The table of a meat saw rolls on bearings inside two fixed channel rails. This piece hangs under the table's front part and carries two of those bearings and a travel stop. Measure left from the table's right end and down from the sheet's underside.

- The table is stainless sheet, 559 mm long.
- Rollers: two flanged 608 bearings on M8 bolts, 238 and 414 mm left, 34.5 down. They stand on the front face, with a 1.6 mm washer behind each.
- The face they bolt to lies 3.3 mm behind the rail's open edge.
- Stop: an M6 weld nut with a 7.9 mm pilot, 17 left and 31.5 down, on the rear face.
- The saw's case begins 48.5 mm down.
- Worst load, with 15 kg on the table's corner: 600 N up on one roller, 350 N down on the other.
- Juice and wash water; 1,200 a year.

The rollers need an upright face and the table needs a flat one, so the runner is a folded angle. It is 304 stainless, because it is spot welded to a stainless table and gets just as wet. The sheet is 1.9 mm, laser cut, folded once and passivated.

The upright leg is 43.5 mm high and ends 5 mm above the case. The upper leg, 22 mm wide, points forwards and takes the welds. The runner is 490 mm long, from 8 to 498 mm left, so the table is held well beyond both rollers.

Both 8.2 mm roller holes and the 8 mm hole for the nut's pilot are cut in one leg in one setting, which keeps rollers and stop in line whatever the bend does. At 600 N an M8 bolt bears on its hole with 600 / (8 × 1.9) = 39 MPa.

The part in CadQuery (millimetres):

```python
"""Front runner."""

import cadquery as cq

SHEET = 1.52
WALL = 1.9
STAND_Z = 360
STAND_H = 188
SPACER_H = 25
CASE_Z = STAND_Z + STAND_H + SPACER_H
CASE_H = 265
CASE_TOP = CASE_Z + CASE_H
TABLE_Z = 888
STROKE = 203
RAIL_X1 = 160
RAIL_T = 3
RAIL_W = 37
RAIL_PIN_X = 146
ROLLER_FLANGE = 1.5
TABLE_PLAY = 0.2
RUNNER_X0, RUNNER_Y, ROLLER_Z, STOP_Z = -330, RAIL_W + TABLE_PLAY + ROLLER_FLANGE + 1.6, RAIL_T + 11, 17
ROLLER_X = (-246, RAIL_PIN_X - 2 - 11 - STROKE)
STOP_X = RAIL_PIN_X + 2 + 3


def runner():
    """Spot welded under the table. x runs right from 168 left of the table's right end, y runs back from 37 in front
    of the rail's open edge, and z runs up from the case's top, 48.48 below the sheet's underside."""
    y, top = RUNNER_Y + WALL, TABLE_Z - SHEET - CASE_TOP
    bend = 2 * WALL
    body = (
        cq.Workplane("YZ", origin=(RUNNER_X0, 0, 0))
        .moveTo(y, 5)
        .lineTo(y, top - bend)
        .tangentArcPoint((y - bend, top), relative=False)
        .lineTo(y - 22, top)
        .lineTo(y - 22, top - WALL)
        .lineTo(y - bend, top - WALL)
        .tangentArcPoint((y - WALL, top - bend), relative=False)
        .lineTo(y - WALL, 5)
        .close()
        .extrude(RAIL_X1 - RUNNER_X0)
    )
    roller_holes = (
        cq.Workplane("XZ")
        .pushPoints([(x, ROLLER_Z) for x in ROLLER_X])
        .circle(8.2 / 2)
        .extrude(-(y + WALL))
    )
    stop_hole = cq.Workplane("XZ").center(STOP_X, STOP_Z).circle(8 / 2).extrude(-(y + WALL))
    return body.cut(roller_holes).cut(stop_hole)


result = runner()
```
